- Neighbour one: a rolled stainless screw, Tr6 x 1 right hand, 6.0 outside, 5.5 pitch diameter, 4.8 root, 15° flanks. It turns at up to 900 rpm and is greased.
- Neighbour two: an aluminium carriage with a 9 H7 bore, 12 deep, ending at a shoulder with a 7 mm hole. The wall round the bore is only 1.3 mm at its thinnest.
- Job: turn the screw's rotation into the carriage's travel on a small positioning slide.
- Thrust: 30 N running, 45 N at a crawl, in both directions.
- Lost motion from this part: 0.05 mm at most.
- Alignment: the screw may lie 0.06 mm off the nut's axis and must not bind.
- Quantity: 3,000 a year, for clean indoor use.

Two demands pull against each other: little lost motion, yet room for a screw that lies off centre. I give the thread 0.04 mm of axial play. On 15° flanks this allows 0.02 / tan 15° = 0.075 mm sideways. The thread is cut to suit each batch of screws. Within 0.01 either way, the tight end would leave 0.056, which is 0.004 short of the 0.06 asked. So the play must be held from 0.035 to 0.05: at the tight end 0.0175 / tan 15° = 0.065 mm then remains, and the loose end still keeps to the 0.05 of lost motion.

Phosphor bronze runs well on greased stainless steel. Bore, thread and outside are turned in one chucking, so they share an axis. The core is 5.1 and the root 6.3, which leaves 0.15 all round at both, so only the flanks touch.

In 12 mm, about ten full turns share 45 N over 78 mm², or 0.6 MPa. The outside is 8.98, leaving 0.02 for retaining compound; a press fit would strain the thin wall and close the thread. The bond sees 45 / (π x 9 x 11.4) = 0.14 MPa.

CAD program (CadQuery, mm):

```python
"""Lead nut."""

import math
import cadquery as cq

LEAD_IN = 0.3  # chamfer at both ends of the outside
NUT_D, NUT_L, NUT_PLAY = 9, 12, 0.02  # bonded, so that neither its thread nor the thin wall under it is strained
NUT_CORE, NUT_ROOT, NUT_MOUTH = 5.1, 6.3, 6.6  # Tr6 x 1
BACKLASH = 0.04  # held from 0.035 to 0.05, cut to suit each batch of screws; at 0.04 the screw may lie 0.075 off the nut's axis
CORE_DRAFT = 3
PITCH_D = 5.5
LEAD = 1
FLANK = 15
NUT_GROOVE = LEAD / 2 + BACKLASH - (NUT_ROOT - PITCH_D) * math.tan(math.radians(FLANK))


def taper(run, angle=CORE_DRAFT):
    return run * math.tan(math.radians(angle))


def groove_turn(floor_d, mouth_d, floor_w):
    """One turn of a trapezoidal groove, which starts on +x at z = 0."""
    floor, mouth = floor_d / 2, mouth_d / 2 + math.copysign(0.1, mouth_d - floor_d)
    mouth_w = floor_w + 2 * taper(abs(mouth - floor), FLANK)
    return (
        cq.Workplane("XZ")
        .polyline([(floor, -floor_w / 2), (floor, floor_w / 2), (mouth, mouth_w / 2), (mouth, -mouth_w / 2)])
        .close()
        .sweep(cq.Wire.makeHelix(LEAD, LEAD, floor), isFrenet=True)
    )


nut = (
    cq.Workplane("XY")
    .circle((NUT_D - NUT_PLAY) / 2)
    .extrude(NUT_L)
    .edges("%CIRCLE")
    .chamfer(LEAD_IN)
    .faces(">Z")
    .workplane()
    .hole(NUT_CORE)
    .edges(cq.selectors.RadiusNthSelector(0))
    .chamfer((NUT_MOUTH - NUT_CORE) / 2)
)

turn = groove_turn(NUT_ROOT, NUT_CORE, NUT_GROOVE)
for k in range(-1, round(NUT_L / LEAD) + 1):
    nut = nut.cut(turn.translate((0, 0, k * LEAD)))

result = nut
```
